- Carries one wheel's axle on a farm carrier and slides along the chassis to tension a chain. Datum: its mounting face on a vertical pad, and the axle's centre line.
- Pad: a horizontal slot 110.2 wide with 20 mm of travel, M12 threads on 124 (along) x 172 (up), and a face O-ring of 138 bore in a 4.1 mm wide groove round the slot.
- Pad and chassis wall are 16.8 thick together; a sprocket turns behind them.
- An M12 jack screw in a lug beside the pad pushes on the flange's edge, at the axle's height and 7 in front of the face. It tensions the chain and backs the housing against its pull.
- Two 30209 taper bearings (45 x 85 x 20.75), back to back, cone backs 21 behind and 90 in front of the face.
- Cassette seal 80 x 100 x 12 at the outer end. The wheel flange's back is 109 in front.
- Loads: wheel 3.5 kN up at 127 in front; 2.8 kN sideways at the ground, 320 below; chain 9.5 kN at 86 behind.
- Mud, water, grease through an M6 nipple. 400 a year.

A barrel with a rectangular flange, holding two bearings and a seal, is a natural casting. Welded from tube and plate it would warp and still need all the turning. At 400 a year a sand pattern pays, and ductile iron takes the shocks.

The flange is 172 x 202 x 12 mm. The O-ring reaches 73 mm from the middle of the slot and the housing shifts 10 mm either way, so the flange's half width of 86 always covers it. Four slots, 13.5 wide with 20 of travel, let it slide under its bolts. The wheel loads make 3.5 x 0.127 + 2.8 x 0.32 = 1.34 kN m, about 3.9 kN on each of two M12 bolts. The chain adds 9.5 x 0.086 = 0.82 kN m the other way across, and the sideways load also pulls straight outward, so the worst bolt sees about 8 kN, far less than it is tightened to.

A 109.8 mm spigot guides it in the pad's slot and ends 1 mm short of the wall's inside. The cups press into 84.94 mm seats against shoulders 69.5 apart. The barrel tapers from 118 mm across beside the flange to 114 at its end, which leaves at least 15 mm round the outer cup and 7 round the seal. It ends 1.5 mm from the wheel flange, so little mud reaches the seal.

The model, in CadQuery:

```python
"""Axle housing. Its face on the pad is z = 0; z points out to the wheel, and y up."""

import cadquery as cq

PLATE = 4.76
CLEAR = {3: 3.4, 4: 4.5, 5: 5.5, 6: 6.6, 8: 9, 10: 11, 12: 13.5}  # ISO 273 medium
TUB_SIDE = 315
TUB_Y = TUB_SIDE - PLATE
PAD_T = 12
SPIGOT = 110
PAD_FACE = TUB_SIDE + PAD_T
SLIDE_IN, SLIDE_OUT = 3, 17  # each housing slides on its pad: in, to close a new chain; out, for 3 % of wear on the short chain and 2.2 % on the long
SLIDE = SLIDE_IN + SLIDE_OUT
HOUSING_FLANGE = (172, 202)
HOUSING_FLANGE_T = 12
FLANGE_CORNER = 16
HOUSING_BOLT = (62, 86)
HOUSING_D, HOUSING_END, NIPPLE_Y, NIPPLE_THREAD = 114, 434.5, 376, 9  # its end leaves the wheel flange a narrow gap, which keeps mud off the seal
BEARING_OD = 85
BEARING_T = 20.75
CUP_SEAT, HOUSING_SPIGOT = BEARING_OD - 0.06, SPIGOT - 0.16  # R7 and d8
INNER_CONE = 306
OUTER_CONE = 417
SEAL_OD = 100
SEAL_DEPTH = 14

NIPPLE_AT = (0, HOUSING_D / 2 + 1.5, NIPPLE_Y - PAD_FACE)


def drill_nipple(d, depth, above=0.5):
    """A drill for the nipple's hole, down along y."""
    x, y, z = NIPPLE_AT
    return cq.Workplane("XZ", origin=(x, y + above, z)).circle(d / 2).extrude(depth + above)


def from_face(face, profile):
    """A profile given in mm from the middle of the vehicle, about its own face."""
    return [(r, y - face) for r, y in profile]


HOUSING_START, HOUSING_BORE = TUB_Y + 1, 76
HOUSING_OUTSIDE = from_face(PAD_FACE, [
    (SPIGOT / 2 - 1, HOUSING_START), (HOUSING_SPIGOT / 2, HOUSING_START + 2.5), (HOUSING_SPIGOT / 2, PAD_FACE), (HOUSING_D / 2 + 7, PAD_FACE),
    (HOUSING_D / 2 + 7, PAD_FACE + HOUSING_FLANGE_T), (HOUSING_D / 2 + 2, PAD_FACE + HOUSING_FLANGE_T + 5), (HOUSING_D / 2, HOUSING_END - 1), (HOUSING_D / 2 - 1, HOUSING_END)])
HOUSING_INSIDE = from_face(PAD_FACE, [
    (SEAL_OD / 2 + 0.5, HOUSING_END), (SEAL_OD / 2, HOUSING_END - 1), (SEAL_OD / 2, HOUSING_END - SEAL_DEPTH), (BEARING_OD / 2 + 0.5, HOUSING_END - SEAL_DEPTH),
    (CUP_SEAT / 2, HOUSING_END - SEAL_DEPTH - 1), (CUP_SEAT / 2, OUTER_CONE - BEARING_T), (HOUSING_BORE / 2, OUTER_CONE - BEARING_T),
    (HOUSING_BORE / 2, INNER_CONE + BEARING_T), (CUP_SEAT / 2, INNER_CONE + BEARING_T), (CUP_SEAT / 2, HOUSING_START + 1), (BEARING_OD / 2 + 0.5, HOUSING_START)])
NIPPLE_WALL = NIPPLE_AT[1] - HOUSING_BORE / 2

flange = (
    cq.Workplane("XY")
    .rect(*HOUSING_FLANGE)
    .extrude(HOUSING_FLANGE_T)
    .edges("|Z")
    .fillet(FLANGE_CORNER)
    .faces(">Z")
    .workplane()
    .hole(HOUSING_D)
)
barrel = (
    cq.Workplane("XZ")
    .polyline(HOUSING_OUTSIDE + HOUSING_INSIDE)
    .close()
    .revolve(360, (0, 0, 0), (0, 1, 0))
)
slots = (
    cq.Workplane("XY")
    .rarray(2 * HOUSING_BOLT[0], 2 * HOUSING_BOLT[1], 2, 2)
    .slot2D(SLIDE + CLEAR[12], CLEAR[12])
    .extrude(HOUSING_FLANGE_T)
)

result = (
    flange.union(barrel)
    .cut(slots)
    .cut(drill_nipple(5, NIPPLE_WALL + 1))
    .cut(drill_nipple(6, NIPPLE_THREAD))  # M6
)
```
